The brand wants a soft tail on the end of its remote, and we want to hide the aerial in it. The aerial is a wire 0.6 across that runs straight out along the tail's axis.

Zero lies 0.1 inward of the inner face of the housing's rib. The rib is 1 thick, from 0.1 to 1.1, and each half of the housing closes round a seat of 3.5 there. From 1.2 outward the way through the wall is 4.66 across; the tail comes into the open at about 4. The wire ends at 20.4 and is threaded in by hand from the inner end.

The tail may reach 67 at most. It gets bent, chewed and pulled, with up to 20 N, and must not shield the radio. 200,000 a year.

TPE bends without harm to fingers or wire, and radio passes through it. The tail is 4.6 across with a rounded tip, and ends at 52.4, within the 67 allowed.

It is held without glue. A neck of 3.5, 1.2 long, takes the rib, and a collar of the full 4.6 stays behind it, so closing the housing locks the tail in.

The bore runs to 20.9, just past the wire's end, and widens from 1.75 there to 2.2 at the mouth. That makes threading easy and lets the core pin draw. Beyond it the tail is solid.

The neck is the weak section: 3.5 outside and about 2.2 inside leave 5.9 mm², so 20 N makes 3.4 MPa. The collar overlaps the rib by only 0.55 all round, so whether it slips through at 20 N must be tested. The mould parts along the axis, with a slide for the bore.

The model, in build123d:

```python
"""Stalk. Along z, from the collar's shoulder, 0.1 inward of the rib that holds it. The aerial runs up inside it."""

import math
from build123d import *

DRAFT = 0.6
SLOPE = math.tan(math.radians(DRAFT))
REMOTE_L = 70
REMOTE_ALL = 115
STALK_D = 4.6
NECK_D, NECK_X, NECK_L, STALK_BORE, AERIAL_END = 3.5, 27.6, 1.2, 1.75, 48


def post(x, y, tip, root, d):
    """A round boss or core pin, d across at its tip and drafted towards its root."""
    h = abs(root - tip)
    return Solid.make_cone(d / 2, d / 2 + h * SLOPE, h, Plane((x, y, tip), z_dir=(0, 0, root - tip)))


def rod(x, y, z0, z1, d):
    return Solid.make_cylinder(d / 2, abs(z1 - z0), Plane((x, y, min(z0, z1))))


def stalk_bore():
    return post(0, 0, AERIAL_END + 0.5 - NECK_X, -1.2, STALK_BORE)


with BuildPart() as stalk:
    add(rod(0, 0, -1.2, REMOTE_ALL - REMOTE_L / 2 - NECK_X, STALK_D))
    fillet(stalk.edges().group_by(Axis.Z)[-1], STALK_D / 2 - 0.4)
    add(rod(0, 0, 0, NECK_L, STALK_D + 1).cut(rod(0, 0, 0, NECK_L, NECK_D)), mode=Mode.SUBTRACT)
    add(stalk_bore(), mode=Mode.SUBTRACT)

result = stalk.part
```
